Flooded sea-water motors drive the propellers of an underwater vehicle, and this is the rotating cup of one motor: 320 a year. Datum is its closed end face. A 5.03 mm shaft seat passes through the middle, with a shoulder 5 mm below the face and a clip on top. A glued magnet ring, 31.9 mm outside and 28.8 mm inside, lies 7.5 to 22 mm below the face, around a fixed 28 mm stator. The propeller's hub slips over with a 35.5 mm bore and is held by two M3 × 6 screws at 10 mm radius, through 2.5 mm of plastic. The fixed base begins 25.5 mm below the face. Torque is 0.3 N m lasting and 0.5 N m peak, at 3,600 rpm.

The cup must close the magnets' field from behind, so it has to be magnetic steel; aluminium or 316 would not do. Stainless 430 is magnetic but pits in sea water, so it gets 40 µm of epoxy inside and out. The shaft hole and the outer 3.5 mm of both M3 threads are masked, since the coat would choke them; retaining compound and thread lock keep the water off their bare steel. A scratch through that coat is the weak point.

The air gap is only 0.4 mm. The shaft hole and the magnets' seat are therefore finished in one chucking, so they run true to each other. The seat is 32.1 mm, which leaves 0.06 mm all round for glue after coating. The outside is 35 mm, and the rim stops 2 mm short of the base.

The 5 mm floor carries the drive from the magnets to the propeller. At 0.5 N m each M3 screw takes 0.5 / (2 × 0.010) = 25 N, on 3.5 mm of thread. The shaft guides the cup and carries no drive torque, so a press fit with retaining compound is enough.

The part in CadQuery (millimetres):

```python
"""Rotor bell. Its closed end face lies at z = -11.5, and the cup opens toward -z."""

import cadquery as cq

LEAD_IN = 0.5
BELL_R, BELL_BORE_R, BELL_TOP, BELL_WALL, BELL_RIM = 17.5, 16.05, -11.5, 5, -35
PROP_SCREW_R = 10
SHAFT_D = 5

floor = BELL_TOP - BELL_WALL
cavity = (
    cq.Workplane("XY", origin=(0, 0, BELL_RIM))
    .circle(BELL_BORE_R)
    .extrude(floor - BELL_RIM)
    .faces(">Z")
    .edges()
    .fillet(0.5)
)
bell = (
    cq.Workplane("XY", origin=(0, 0, BELL_RIM))
    .circle(BELL_R)
    .extrude(BELL_TOP - BELL_RIM)
    .faces(">Z")
    .edges()
    .chamfer(LEAD_IN)
    .cut(cavity)
    .faces("<Z")
    .edges()
    .chamfer(0.3)
    .faces(">Z")
    .workplane(origin=(0, 0, 0))
    .hole(SHAFT_D)
    .faces(">Z")
    .workplane(origin=(0, 0, 0))
    .pushPoints([(PROP_SCREW_R, 0), (-PROP_SCREW_R, 0)])
    .hole(3)
)

result = bell
```
